- Purpose: the male half of a hand-operated joint between a drone's boom and its body.
- Datum: the socket's top face, z = 0 upward, x outward, y across; mm.
- Socket: bore 30, 30 deep, axis at x −7.5; a lever squeezes it shut.
- A thumb screw, M4, enters the socket at (−3, −43).
- Coding pins, 4 mm, at (3, −23) or (17, −13), depending on the boom. A 4 × 6 dowel, bonded into the flange, shuts the hole at the other place, so that a boom of the wrong turning sense can't go in.
- Air holes in the socket: 10 mm at (3.5, 22) and (13.5, 12), 9 mm at (−7.5, −23.5).
- Boom: its truss, which runs along x and is 12 wide across y, stands at z 4 with M5 threads at x −12 and 14.5. Its shell is 50 × 70 outside.
- A round plug, 25.8 across and 14 high, ends level with z −30 and takes its mate's push. An M3 set screw through the spigot's −x side, at z −23, clocks and keeps it.
- Two 4.5 leads go up from the plug, either side of the truss, and a 2.5 signal lead beside the one at +y.
- Load: 120 N upward, 401 outboard of the bore's axis, so 48 N m.
- Quantity: 360 a year.

The plug, leads and bending all share one 30 mm bore, so the spigot is a tube under a 4 mm flange. It is 29.94 mm outside, which leaves 0.06 mm of play before the socket is squeezed. Inside it is 26 mm for the plug, then steps in to 25 mm, and that shoulder takes the push of the contacts. At the root the section modulus is about 1,350 mm³, so 48 N m gives 36 MPa. 7075-T6 carries that easily and stands up to repeated clamping.

The flange follows the boom's outline, with a lug for the thumb screw. Two slots, 11 × 6 mm, let the leads up beside the truss. One M5 head sits inside the bore. The other would meet the socket's face, so its hole is countersunk. The air and coding holes repeat the socket's pattern.

The spigot and bore are milled in one set-up, the flange's top in a second. The M3 hole for the plug's set screw is drilled and tapped from the side, in a third. The tip is chamfered 0.6 mm to find the socket.

The part in build123d (millimetres):

```python
"""Boom spigot. Flange and hollow spigot. The plug stands against the shoulder in its bore, and leads and cooling air pass beside the truss."""

import math
from build123d import *

BACK_W, CREASE_W, KEEL_W, RISER_CREASE = 18, 35, 21, 40
RISER_DEPTH = 50
RISER_LEAN = 35
JOINT_TILT = 14
FLANGE_H = 4
SPIGOT_X, SPIGOT_D, SPIGOT_BORE, SPIGOT_L, SPIGOT_PLAY = -7.5, 30, 26, 30, 0.06
AIR_HOLES = (((3.5, 22), 10), ((13.5, 12), 10), ((-7.5, -23.5), 9))
SPIGOT_SCREW_XS = (-12, 14.5)
LEAD_SLOT = (11, 6, 9)
CODE_SPOTS = ((3, -23), (17, -13))
CODE_D = 4
PLUG_H = 14
PLUG_SHOULDER = 0.5
EAR_X0 = -19
EAR_X1 = 2
EAR_Y = 43
SAFETY_X, SAFETY_Y, SAFETY_LUG_R = -3, -43, 5


def sin(a):
    return math.sin(math.radians(a))


def tan(a):
    return math.tan(math.radians(a))


CUT = Mode.SUBTRACT
FLIP = Rot(180, 0, 0)
SKEW = tan(RISER_LEAN - JOINT_TILT)


def outline(corners, radius=0):
    """A face through corners (x, y) or (x, y, radius)."""
    points, ends, arcs = [Vector(*c[:2]) for c in corners], [], []
    for k, (p, c) in enumerate(zip(points, corners)):
        r = c[2] if len(c) > 2 else radius
        a, b = (points[k - 1] - p).normalized(), (points[(k + 1) % len(points)] - p).normalized()
        half = a.get_angle(b) / 2
        ends.append((p + a * r / tan(half), p + b * r / tan(half)))
        if r:
            arcs.append(Edge.make_three_point_arc(ends[-1][0], p + (a + b).normalized() * r * (1 / sin(half) - 1), ends[-1][1]))
    lines = [Edge.make_line(ends[k - 1][1], end[0]) for k, end in enumerate(ends) if (ends[k - 1][1] - end[0]).length > 1e-6]
    face = Face(Wire(lines + arcs))
    return face if face.normal_at().Z > 0 else -face


def turned(profile):
    """The solid of revolution about z of a profile of (radius, z)."""
    return Solid.revolve(Plane.XZ * outline(profile), 360, Axis.Z)


def rod(d, start, end):
    """A cylinder between two points."""
    start, end = Vector(start), Vector(end)
    return Solid.make_cylinder(d / 2, (end - start).length, Plane(start, z_dir=end - start))


def band(height, lug_side):
    """Corners of an outline that follows the boom's section at that height, from the keel round to the back; the thumb screw's lug is on the -y side."""
    x, half = SKEW * height, RISER_DEPTH / 2 + 0.5
    keel, back, crease = (x + half, KEEL_W), (x - half, BACK_W), (x - half + RISER_DEPTH * RISER_CREASE / 100, CREASE_W + 1)
    flank = lambda end, at_x: crease[1] + (end[1] - crease[1]) * (at_x - crease[0]) / (end[0] - crease[0])
    x0, x1, tip = SAFETY_X - SAFETY_LUG_R, SAFETY_X + SAFETY_LUG_R, SAFETY_Y - SAFETY_LUG_R
    lug = [(x0, -flank(back, x0), 3.5), (x0, tip, SAFETY_LUG_R), (x1, tip, SAFETY_LUG_R), (x1, -flank(keel, x1), 3.5)]
    far = [(EAR_X1, flank(keel, EAR_X1), 3.2), (EAR_X1, EAR_Y, 1), (EAR_X0, EAR_Y, 1), (EAR_X0, flank(back, EAR_X0), 3.2)] if lug_side else [(*crease, 6)]
    return [(keel[0], -keel[1], 5), (*keel, 5), *far, (*back, 5), (back[0], -back[1], 5), *lug]


tip, r, bore = -SPIGOT_L, (SPIGOT_D - SPIGOT_PLAY) / 2, SPIGOT_BORE / 2
with BuildPart() as spigot:
    with BuildSketch():
        add(outline(band(FLANGE_H / 2, False)))
        with Locations([(SPIGOT_X, s * LEAD_SLOT[2]) for s in (1, -1)]):
            SlotOverall(*LEAD_SLOT[:2], mode=CUT)
        for spot, d in [((SAFETY_X, SAFETY_Y), 4.2), ((SPIGOT_SCREW_XS[0], 0), 5.5), *AIR_HOLES, *[(spot, CODE_D + 0.1) for spot in CODE_SPOTS]]:
            with Locations(spot):
                Circle(d / 2, mode=CUT)
    extrude(amount=FLANGE_H)
    add(Pos(SPIGOT_X, 0) * turned([(bore - PLUG_SHOULDER, 0), (r, 0), (r, tip + 0.6), (r - 0.6, tip), (bore, tip), (bore, tip + PLUG_H), (bore - PLUG_SHOULDER, tip + PLUG_H)]))
    with Locations(Pos(SPIGOT_SCREW_XS[1], 0) * FLIP):
        CounterSinkHole(2.75, 5.7, counter_sink_angle=90)
    add(rod(3, (SPIGOT_X, 0, tip + PLUG_H / 2), (SPIGOT_X - SPIGOT_D, 0, tip + PLUG_H / 2)), mode=CUT)  # M3

result = spigot.part
```
